Between a drone's battery shell and its removable nose sits a short body section, opened at every battery change. The datum is its lower seam, on the axis; the nose starts at 49.5 mm.

- Below: 67 mm square, 2 mm wall, a 7 mm lip 62.5 mm across outside, M3 threads at (±20, ±27.5). The lip is cut away over 8.5 mm along x at each thread.
- Nose: same section. M3 screws enter along x at y = ±22.7, 5.7 mm above its seam, through 8 mm wide pads on the walls, whose inner faces are 30.3 mm from the axis. A 2 mm rib inside its −y wall at x = 14.7 sets which way round it goes.
- Battery: up to 41 x 47 mm, top at 60.5, pulled out by hand.
- Battery socket: 10.3 x 21.6 x 21 mm, centred at x = 26.1, top at 57.5, with 0.8 mm finger grips in its narrow sides. It takes the pull of unplugging. Its two 5.5 mm leads run down from it at y = ±5.5 and are tied 6 mm below it.
- Signal connector: x = −27, seat at 48.5, screws at y = ±10.3.

Outdoor use; 300 a year.

Everything handled at a battery change hangs on this section, so the work is in its lugs and gaps. It is an ASA filament print, made upright. Brackets and lugs grow from the wall on slopes, so it needs no supports.

A 7 mm lip centres the nose. It is cut away in 22 mm gaps on the two y sides, where fingers pinch the battery, and again for the socket and for the nose's rib and pads. Four lugs rise past the seam with brass inserts for the nose screws. Their backs are 23.1 mm from the axis, clear of a swollen battery.

The socket stands on a web, and two tongues on the neighbouring rails lie in its finger grips. Unplugging therefore pulls on printed shoulders and not on glue alone. The rails carry the battery's foam, and their tops are bevelled to lead it in. Four 4 mm lugs take the screws into the shell below, and two bosses with pilot holes hold the connector.

The part in build123d (millimetres):

```python
"""Sleeve."""

from build123d import *

UP = (Align.CENTER, Align.CENTER, Align.MIN)
DOWN = (Align.CENTER, Align.CENTER, Align.MAX)
SLEEVE_Z = 197.5
NOSE_Z = 247
BODY = 67
BODY_R = 6
WALL = 2
LAP, LAP_T, LAP_PLAY = 7, 1.2, 0.25  # lip that enters the next shell
LEAD_IN = 0.4
SEAM = 0.3  # bevel on each side of a seam
INSIDE = BODY / 2 - WALL
M3_CLEAR = 3.4
INSERT_D = 4
INSERT_HOLE = 7
BOSS_D = 8
SLEEVE_BOLT, SLEEVE_LUG, SLEEVE_LUG_FACE = (20, 27.5), 4, 24
HEAD_WAY_D = 5.9  # lets an M3 head pass
NOSE_SCREW_Y, NOSE_SCREW_Z = 22.7, 5.7
NOSE_PAD, NOSE_LUG_W, NOSE_LUG_PLAY = 1.2, 8, 0.2  # the wall thickens under each head
NOSE_LUG_FACE = INSIDE - NOSE_PAD - NOSE_LUG_PLAY
FINGER_W = 22  # gaps in the sleeve's lip, through which the pack is pinched
KEY_X, KEY_W = 14.7, 2  # a rib in the nose, on the -y side only, so that it goes on one way round
MAIN_D = 5.5
BATTERY = (39, 45, 138)
RAIL_W, RAIL_T, RAIL_GAP, RAIL_SHORT = 7, 1.2, 2.7, 1  # eight rails from the lower seam to just short of the upper one; their faces stand off the pack
STRAP_W = 15
XT90 = (10.3, 21.6)  # the standard battery plug; its pins are 11 apart
XT90_PITCH = 11
XT90_SOCKET_L = 21
XT90_GRIP_AT, XT90_GRIP_L, XT90_GRIP = 3, 7, 0.8  # the finger grips in its narrow sides
XT90_PROUD = 8  # with the nose off, the whole plug stands clear above the lip, between the lugs
XT90_X, XT90_Z = INSIDE - LAP_PLAY - XT90[0] / 2, NOSE_Z + XT90_PROUD - XT90_SOCKET_L
RAILS = [(BATTERY[0] / 2 + RAIL_GAP, XT90[1] / 2 + LAP_PLAY, (0, 180)), (BATTERY[1] / 2 + RAIL_GAP, STRAP_W / 2 + 0.8, (90, 270))]  # face, inner edge, sides
TIE_W = 2.5
TIE_HEAD = (5, 3.6, 4.7)
TIE_Z = XT90_Z - 6
LINK_X = -27
LINK_BOLT = 10.3
LINK_BOSS_W = 4.6
LINK_PILOT = 1.7
LINK_PILOT_L = 6


def corners(x, y):
    return [(x, y), (-x, y), (-x, -y), (x, -y)]


def square_tube(length, seams):
    """A length of the fuselage; seams: 0 for its aft end, -1 for its front end."""
    with BuildPart() as tube:
        with BuildSketch():
            RectangleRounded(BODY, BODY, BODY_R)
            RectangleRounded(2 * INSIDE, 2 * INSIDE, BODY_R - WALL, mode=Mode.SUBTRACT)
        extrude(amount=length)
        chamfer([edge for end in seams for edge in tube.faces().sort_by(Axis.Z)[end].outer_wire().edges()], SEAM)
    return tube.part


def rails(length):
    """Eight angles that stand on z = 0, each with its web on the wall and its flange toward the pack."""
    with BuildPart() as angles:
        for face, edge, sides in RAILS:
            with BuildSketch(mode=Mode.PRIVATE) as pair:
                Polygon((face, edge), (INSIDE + 1, edge), (INSIDE + 1, edge + RAIL_T), (face + RAIL_T, edge + RAIL_T), (face + RAIL_T, edge + RAIL_W),
                        (face, edge + RAIL_W), align=None)
                mirror(about=Plane.XZ)
            for side in sides:
                extrude(pair.sketch.rotate(Axis.Z, side), amount=length, dir=(0, 0, 1))
    return angles.part


def lap_lip(z):
    """The lip that stands on a seam at z, on a sloping ledge inside the wall."""
    outer, radius = INSIDE - LAP_PLAY, BODY_R - WALL - LAP_PLAY
    with BuildPart() as lip:
        with BuildSketch(Plane.XY.offset(z)):
            RectangleRounded(2 * outer, 2 * outer, radius)
        extrude(amount=LAP)
        chamfer(lip.edges().group_by(Axis.Z)[-1], LEAD_IN)
        with BuildSketch(Plane.XY.offset(z)):
            RectangleRounded(BODY - WALL, BODY - WALL, BODY_R - WALL / 2)
        extrude(amount=-2.5 * WALL)
        with BuildSketch(Plane.XY.offset(z + LAP)):
            RectangleRounded(2 * (outer - LAP_T), 2 * (outer - LAP_T), radius - LAP_T)
        extrude(amount=-LAP - 2.5 * WALL, mode=Mode.SUBTRACT)
        chamfer(lip.faces().sort_by(Axis.Z)[0].inner_wires()[0].edges(), WALL)
    return lip.part


def bracket(reach, foot, top, width):
    """Grows out of the +x wall, at a slope that prints without supports, and comes in as far as reach."""
    with BuildPart() as body:
        with BuildSketch(Plane.XZ):
            Polygon((INSIDE + 1, foot - 1), (INSIDE + 1, top), (reach, top), (reach, foot + INSIDE - reach), align=None)
        extrude(amount=width / 2, both=True)
    return body.part


length = NOSE_Z - SLEEVE_Z
shelf, top = XT90_Z - SLEEVE_Z, length - RAIL_SHORT
with BuildPart() as guides:  # their feet clear the main shell's lip, and their tops lead the pack in
    add(rails(top))
    clear = INSIDE - 2 * LAP_PLAY - LAP_T
    for face, _, sides in RAILS:
        for side in sides:
            with BuildSketch(Plane.XZ.rotated((0, 0, side))):
                Polygon((clear, 0), (INSIDE + 1, 0), (INSIDE + 1, LAP + LAP_PLAY + INSIDE + 1 - clear), (clear, LAP + LAP_PLAY), align=None)
                Polygon((face, top - 3), (face + LEAD_IN, top), (face, top), align=None)
            extrude(amount=BATTERY[0] / 2, both=True, mode=Mode.SUBTRACT)
with BuildPart() as sleeve:
    add(square_tube(length, seams=[0, -1]))
    add(lap_lip(length))
    add(guides.part)
    # the lip gives way to the battery socket, to the fingers that lift the pack, to the nose's key and pads, and to the screws below
    with Locations((INSIDE, 0, length)):
        Box(4 * WALL, 2 * NOSE_SCREW_Y, LAP, align=UP, mode=Mode.SUBTRACT)
    with Locations((0, 0, length)):
        Box(FINGER_W, BODY, LAP, align=UP, mode=Mode.SUBTRACT)
    with Locations((0, -INSIDE, length)):
        Box(KEY_X + KEY_W / 2 + LAP_PLAY, 4 * WALL, LAP, align=(Align.MIN, Align.CENTER, Align.MIN), mode=Mode.SUBTRACT)
    with Locations(*[(x, y, length) for x, y in corners(INSIDE, NOSE_SCREW_Y)]):
        Box(4 * WALL, NOSE_LUG_W + 2 * LAP_PLAY, LAP, align=UP, mode=Mode.SUBTRACT)
    with Locations(*corners(*SLEEVE_BOLT)):
        Cylinder(HEAD_WAY_D / 2, length + LAP, align=UP, mode=Mode.SUBTRACT)
    # lugs for the nose screws
    for y in (NOSE_SCREW_Y, -NOSE_SCREW_Y):
        with BuildSketch(Plane.XZ.offset(-y)):
            crest, back = length + NOSE_SCREW_Z + BOSS_D / 2, NOSE_LUG_FACE - INSERT_HOLE
            Polygon((back, crest), (back, length), (INSIDE + 1, length - 12), (INSIDE + 1, length), (NOSE_LUG_FACE, length), (NOSE_LUG_FACE, crest - 1),
                    (NOSE_LUG_FACE - 1, crest), align=None)
            mirror(about=Plane.YZ)
        extrude(amount=NOSE_LUG_W / 2, both=True)
        with Locations(Pos(0, y, length + NOSE_SCREW_Z) * Rot(0, 90, 0)):
            Cylinder(INSERT_D / 2, 2 * NOSE_LUG_FACE, mode=Mode.SUBTRACT)
    # lugs that are screwed down on the main shell, bevelled toward the pack
    for x in (SLEEVE_BOLT[0], -SLEEVE_BOLT[0]):
        with BuildSketch(Plane.YZ.offset(x)):
            Polygon((SLEEVE_LUG_FACE, 0), (INSIDE + 1, 0), (INSIDE + 1, SLEEVE_LUG), (SLEEVE_LUG_FACE + 0.7, SLEEVE_LUG), (SLEEVE_LUG_FACE, 1), align=None)
            mirror(about=Plane.YZ)
        extrude(amount=BOSS_D / 2, both=True)
    with Locations(*corners(*SLEEVE_BOLT)):
        Cylinder(M3_CLEAR / 2, SLEEVE_LUG, align=UP, mode=Mode.SUBTRACT)
    # the battery socket stands on a web, to which its leads are tied, and a tongue on each rail lies in its finger grips
    add(bracket(XT90_X - MAIN_D / 2, LAP + 1, shelf, XT90_PITCH - MAIN_D))
    with Locations((XT90_X, 0, shelf)):
        Box(XT90[0] + 2 * LAP_PLAY, XT90[1] + 2 * LAP_PLAY, length, align=UP, mode=Mode.SUBTRACT)
    with Locations(((XT90_X + MAIN_D / 2 + INSIDE) / 2, 0, TIE_Z - SLEEVE_Z)):
        Box(INSIDE - XT90_X - MAIN_D / 2, XT90_PITCH, TIE_W + 1, mode=Mode.SUBTRACT)
    face, edge, _ = RAILS[0]
    with Locations((XT90_X, edge, TIE_Z - SLEEVE_Z)):
        Box(2 * (XT90_X - face - RAIL_T), 2 * RAIL_T, TIE_HEAD[2] + 2 * LAP_PLAY, mode=Mode.SUBTRACT)
    with BuildSketch(Plane.YZ.offset(face + LEAD_IN)):
        low, high = shelf + XT90_GRIP_AT - LAP_PLAY, shelf + XT90_GRIP_AT + XT90_GRIP_L - LAP_PLAY
        Polygon((edge, low), (edge, high), (edge - XT90_GRIP, high), (edge - XT90_GRIP, low + XT90_GRIP), align=None)
        mirror(about=Plane.YZ)
    extrude(amount=INSIDE - face - LEAD_IN)
    # bosses for the nose's connector
    reach = -LINK_X - LINK_BOSS_W / 2
    with Locations(*[Pos(0, y) * Rot(0, 0, 180) for y in (LINK_BOLT, -LINK_BOLT)]):
        add(bracket(reach, top - LINK_PILOT_L - INSIDE + reach, top, LINK_BOSS_W))
    with Locations((LINK_X, LINK_BOLT, top), (LINK_X, -LINK_BOLT, top)):
        Cylinder(LINK_PILOT / 2, LINK_PILOT_L, align=DOWN, mode=Mode.SUBTRACT)

result = sleeve.part
```
